- One of two cheeks in which an air cylinder swings; the cylinder works one jaw of a sack gripper.
- Datum: the trunnion axis. A flanged bush, 20 mm outside, is pressed in here from the cylinder's side and carries a 16 mm pin.
- The cheek lies flat on an upright frame plate. Two 10 mm fitted shoulder screws come through that plate, 59 mm above the axis and 25 mm to either side. They must fix the bush's position.
- On one side of the cylinder the cheek lies between frame plate and cylinder, whose flat is 13.5 mm from the plate's face. On the other it lies on the plate's far face, 5.5 mm from the flat. The bush's flange needs 4.9 mm beside the flat.
- The ceiling is 106 mm above the axis.
- Load: half of 1,178 N, level and in the plane of the cheek, reversing about a million times a year.
- 48 a year, in cement dust.

A flat plate does this job, since the load lies in its own plane. Mild steel of 8 mm leaves 5.5 mm to the cylinder, enough for the 4.9 mm bush flange, and gives the bush a full seat.

The push of 589 N acts 59 mm below the screws: 35 N m, or about 700 N up and down on screws 50 mm apart. That is little for 10 mm shoulders, so the outline follows the holes. It has 14 mm beside and 13 mm above the screws' axes, and narrows to an eye of 20 mm radius with a 10 mm rim round the bush.

The blank is laser-cut. A laser edge is too rough to locate anything, so the bush seat and both screw holes are reamed in one set-up on the mill. Zinc plating keeps rust off, and the three reamed holes are masked to hold their fits.

CAD program (build123d, mm):

```python
"""Trunnion bracket."""

from math import acos, atan2, cos, degrees, hypot, radians, sin
from build123d import *

LEAD_IN = 0.5
FRAME_BOLT = (10, 20)
TRUNNION_T = 8
TRUNNION_R = 20
TRUNNION_EDGE, TRUNNION_MARGIN = 13, 14  # over and beside the bolts
JAW_TRUNNION_BOLTS, JAW_TRUNNION_DROP = 50, 59  # apart, and over the trunnion
BUSH_D = 20
HIGH = (Align.CENTER, Align.CENTER, Align.MAX)
X, Y, Z = Vector(1, 0, 0), Vector(0, 1, 0), Vector(0, 0, 1)
FLIP = Rotation(180, 0, 0)


def polar(r, angle, centre=(0, 0)):
    return centre[0] + r * cos(radians(angle)), centre[1] + r * sin(radians(angle))


def facing(at, way, across=None):
    """A place whose z points the given way."""
    return Location(Plane(at, x_dir=across or (Y if abs(Vector(way).X) > 0.9 else X), z_dir=way))


def rounded(corners):
    """A face through corners (x, y, radius)."""
    with BuildSketch(mode=Mode.PRIVATE) as face:
        with BuildLine():
            Polyline(*[c[:2] for c in corners], close=True)
        make_face()
        for x, y, r in corners:
            if r:
                fillet(face.vertices().sort_by_distance((x, y, 0))[0], r)
    return face.sketch if face.sketch.faces()[0].normal_at().Z > 0 else -face.sketch.faces()[0]


def lead_in(d):
    """Chamfers the mouth of a bore at the current locations."""
    Cone(d / 2, d / 2 + LEAD_IN, LEAD_IN, align=HIGH, mode=Mode.SUBTRACT)


JAW_TRUNNION_HOLES = [(s * JAW_TRUNNION_BOLTS / 2, JAW_TRUNNION_DROP) for s in (-1, 1)]
JAW_TRUNNION_SIZES = (JAW_TRUNNION_BOLTS, JAW_TRUNNION_DROP, TRUNNION_EDGE)


def trunnion_blank(apart, drop, over_bolts):
    """A plate that narrows from its two bolts down to the trunnion's eye."""
    half, neck, top = apart / 2 + TRUNNION_MARGIN, drop - TRUNNION_EDGE, drop + over_bolts
    lean = degrees(atan2(neck, half) - acos(TRUNNION_R / hypot(half, neck)))
    x, y = polar(TRUNNION_R, lean)
    with BuildSketch(mode=Mode.PRIVATE) as blank:
        add(rounded([(x, y, 0), (half, neck, 10), (half, top, 5), (-half, top, 5), (-half, neck, 10), (-x, y, 0)]))
        Circle(TRUNNION_R)
    return blank.sketch


with BuildPart() as bracket:
    extrude(trunnion_blank(*JAW_TRUNNION_SIZES), TRUNNION_T)
    with Locations(FLIP):
        Hole(BUSH_D / 2)
        lead_in(BUSH_D)
    with Locations(*[facing((*p, 0), -Z) for p in JAW_TRUNNION_HOLES]):
        Hole(FRAME_BOLT[0] / 2)
        lead_in(FRAME_BOLT[0])

result = bracket.part
```
